A hydraulic ram raises a scissor lift by pushing between two pairs of lugs. At each end a pin joins the ram's eye to its lugs.

What the pin meets:
- an eye 61 mm wide with a 25 mm bore, in the middle;
- a lug of 12 mm on each side, inner faces 62 mm apart, bored to 25 mm;
- at the relief valve's pressure, a thrust of 35 kN across the pin.

What it must do:
- let the eye turn slowly in each lift, by about 8 degrees at the ram's lower end and 104 at its upper end;
- go in from one side, stay in by itself, and come out without a press when the ram is changed;
- resist damp air.

Two per lift make 400 a year.

Bending settles the steel. Half the thrust, 17.5 kN, passes from the eye to each lug over a lever of about 22 mm, which is 380 N m, or 250 MPa in a 25 mm pin. The shear is only 36 MPa. I therefore turn it from 42CrMo4.

The shank is 24.95 mm, so it slides in by hand. A head 31 mm wide and 4 mm thick stops it on one side. On the other a standard circlip snaps into a groove of 23.9 mm. The groove starts 86.5 mm from the head, half a millimetre beyond the outer lug, so the clip isn't squeezed. It also lies outside the lugs, where the pin no longer bends.

Behind the groove, 3.7 mm of shank remain to back the clip, with a 1 mm chamfer as a lead-in. Zinc plating keeps the pin from seizing.

The model, in FreeCAD:

```python
"""Eye pin."""

import FreeCAD as App
import Part
from FreeCAD import Vector

FIT = 0.05  # comes off every running shaft
END_PLAY = 0.5
LEAD = 1  # lead-in chamfer
PIN_D = 25
LUG_X = 31
LUG_T = 12


def turned(profile):
    """Revolves (radius, z) points about z."""
    points = [Vector(x, 0, z) for x, z in profile]
    face = Part.Face(Part.makePolygon(points + points[:1]))
    return face.revolve(Vector(0, 0, 0), Vector(0, 0, 1), 360)


CIRCLIPS = {16: (15.2, 1.1), 20: (19, 1.3), 25: (23.9, 1.3)}  # DIN 471: groove diameter and width
PIN_HEAD, PIN_TAIL = 4, 5
EYE_GRIP = 2 * (LUG_X + LUG_T) + END_PLAY
d = PIN_D
grip = EYE_GRIP

r, head, (groove, width) = (d - FIT) / 2, d / 2 + 3, CIRCLIPS[d]
pin = turned([
    (0, -PIN_HEAD),
    (head - 0.5, -PIN_HEAD),
    (head, 0.5 - PIN_HEAD),
    (head, 0),
    (r, 0),
    (r, grip + PIN_TAIL - LEAD),
    (r - LEAD, grip + PIN_TAIL),
    (0, grip + PIN_TAIL),
])
pin = pin.cut(turned([(groove / 2, grip), (d, grip), (d, grip + width), (groove / 2, grip + width)]))

result = pin
Part.show(result)
```
